- Carries a pyrotechnic parachute can on a drone's frame and takes the harness's pull. One per aircraft, 30 a year.
- Datum: aircraft centre, in plan.
- Frame: eight M3 standoffs at (±28.4, ±85.2) and (±59.6, ±67.2).
- Can: 96 across, with a stiff 8 mm floor, centred at (0, -6); four M4 on a 70 circle, on the axes. An igniter lead enters its floor from below at (0, 2).
- Harness: two M5 eye bolts at (0, 48) and (0, -60), with nuts underneath.
- Room: it must lift out through a hatch with corners at (±86, ±60), (±58, ±78) and (0, ±114), each slightly rounded. With the plate in place, a driver must reach the screws of four units on the deck below, at (±71, ±42) and (±71, ±58), from above.
- Loads: 2 kN down from the can when it fires; then 500 N up, shared by the eyes, as the canopy opens.
- Damp air.

All loads come in square to a flat pattern of holes, so a plate cut by laser does the job. It is 3 mm 7075-T6, anodised, because bare 7075 corrodes in damp air.

On firing, the can's stiff floor bridges the middle and each standoff takes about 2,000 / 8 = 250 N. The four rear ones stand on average 34 mm behind the can's edge, so the plate bends with 4 × 250 × 34 = 34,000 N mm. Across its 112 mm there, with 168 mm³, that is 200 MPa, which 7075 bears. The harness's pull gives less.

The outline spreads to the eight standoffs with 6.5 mm round each, and narrows to a 92 mm waist beside the can. So it passes the hatch, and the waist keeps the plate's edge 7 mm or more from the middle of the units' screws, which leaves room for the driver.

A 54 mm hole under the can lets the igniter lead in. Four more of 22 mm lighten the corners.

CAD program (OpenSCAD, mm):

```openscad
// Parachute plate.

$fn = 96;

ARMS = [0, 60, 120, 180, 240, 300];  // bearings; the arms at 0 and 180 carry their motors underneath
RIB_R = [88, 125];
RIB_SCREWS = 36;
CAN_Y = -6;
CAN_PCD = 70;
CHUTE_PLATE_T = 3;
CHUTE_EDGE = 6.5;
CHUTE_WAIST = [46, 20];
CHUTE_WAIST_R = 20;
CHUTE_WINDOW = [36, 58, 22];
EYE_R = 54;
CLEAR = [[2, 2.4], [2.2, 2.6], [2.9, 3.3], [3, 3.4], [4, 4.5], [5, 5.5]];  // clearance holes

function fourfold(x, y) = [[x, y], [-x, y], [-x, -y], [x, -y]];

function polar(r, angle, across = 0) =
    [r * cos(angle) - across * sin(angle), r * sin(angle) + across * cos(angle)];

// The corners of a shape that is symmetric both ways, from those with x and y positive, in order from +x to +y.
function all_round(quarter) =
    let (half = concat(quarter, [for (i = [len(quarter) - 1 : -1 : 0]) [-quarter[i][0], quarter[i][1]]]))
    concat(half, [for (p = half) -p]);

function can_screws() = [for (k = [0 : 3]) polar(CAN_PCD / 2, 90 * k)];

// They stand in the inner ribs of the four slanted arms, so that recoil and opening shock go straight into the frame.
function chute_posts() = [
    for (bearing = ARMS) if (bearing % 180 != 0)
        for (side = [1, -1]) polar(RIB_R[0], bearing, side * RIB_SCREWS / 2)
];

EYES = [[0, CAN_Y + EYE_R], [0, CAN_Y - EYE_R]];

// Rounds the outer corners of a flat shape to one radius and its inner corners to another.
module rounded(outer, inner) {
    offset(r = outer) offset(delta = -outer)
        offset(r = -inner) offset(delta = inner)
            children();
}

module holes(d, spots) {
    for (p = spots) translate(p) circle(d = d);
}

module plate() {
    corners = [
        for (side = [-1, 1])
            polar(RIB_R[0] + CHUTE_EDGE, ARMS[1], side * (RIB_SCREWS / 2 + CHUTE_EDGE))
    ];
    linear_extrude(CHUTE_PLATE_T)
        difference() {
            rounded(CHUTE_EDGE, CHUTE_WAIST_R)
                polygon(all_round(concat([CHUTE_WAIST], corners)));
            translate([0, CAN_Y]) circle(27);
            holes(CHUTE_WINDOW[2], fourfold(CHUTE_WINDOW[0], CHUTE_WINDOW[1]));
            holes(lookup(3, CLEAR), chute_posts());
            translate([0, CAN_Y]) holes(lookup(4, CLEAR), can_screws());
            holes(lookup(5, CLEAR), EYES);
        }
}

plate();
```
